- An aluminium arm is screwed to a steel shaft from inside, down a round way of 80 mm. This piece lies under the screw heads and spreads their force.
- Screws: seven M6, 14 kN each, heads 10 mm across, on a radius of 34 mm at 0, 45, 135, 180, 225, 270 and 315°.
- At 90° on the same radius a cable passes, gripped by a bush for a 9 mm hole that is 10 mm long.
- A 55 mm tube runs through the middle and is pushed in later.
- Under the piece lie a flat seat 82 mm across and 14 mm of aluminium, then the shaft.
- The screws need a grip of about four diameters to stay tight under a swinging load.
- 4,000 a year; dry inside.

Bare heads would press the aluminium at 14,000 / 44 = 320 MPa, and it would creep. One steel ring does better than seven washers, which would have to be steered down a deep hole.

The ring is 79 mm outside, so it slides down the 80 mm way, and 56 inside, round the tube. Less chamfers and holes, its face is about 1,920 mm², and 98 kN gives 51 MPa. The heads reach from radius 29 to 39, just inside the chamfers.

Thickness is 10 mm. With the 14 mm of aluminium the grip becomes 24 mm, four diameters, and the cable's bush is held over its full length.

It is turned from C45 tube, then drilled in a jig: seven holes of 6.6 mm and one of 9. Blackening is enough in a dry place.

CAD program (FreeCAD, mm):

```python
"""Root ring. z runs along the shaft's axis: the ring lies on the aluminium at z = 246, and the screw heads bear on it at z = 256."""

import math
import FreeCAD as App
import Part
from FreeCAD import Vector

SCREW_CLEAR = 6.6  # M6, ISO 273 medium
WIRE_HOLE_D = 9
LEAD_IN = 0.5


def polar(r, angle):
    return r * math.cos(math.radians(angle)), r * math.sin(math.radians(angle))


TUBE_D = 55
ROOT_SCREWS = [polar(34, a) for a in (0, 45, 135, 180, 225, 270, 315)]
WIRE_HOLE = polar(34, 90)
DRIVER_WAY = 80
ROOT_INSIDE, ROOT_SEAT = 246, 256


def drum(d, start, end, at=(0, 0)):
    return Part.makeCylinder(d / 2, end - start, Vector(at[0], at[1], start))


piece = drum(DRIVER_WAY - 1, ROOT_INSIDE, ROOT_SEAT).cut(drum(TUBE_D + 1, ROOT_INSIDE - 1, ROOT_SEAT + 1))

# a lead-in on each edge of the outside and the bore
piece = piece.makeChamfer(LEAD_IN, [e for e in piece.Edges if isinstance(e.Curve, Part.Circle)])

# screws and wire way
holes = [drum(SCREW_CLEAR, ROOT_INSIDE - 1, ROOT_SEAT + 1, at) for at in ROOT_SCREWS]
holes.append(drum(WIRE_HOLE_D, ROOT_INSIDE - 1, ROOT_SEAT + 1, WIRE_HOLE))

result = piece.cut(holes)
Part.show(result)
```
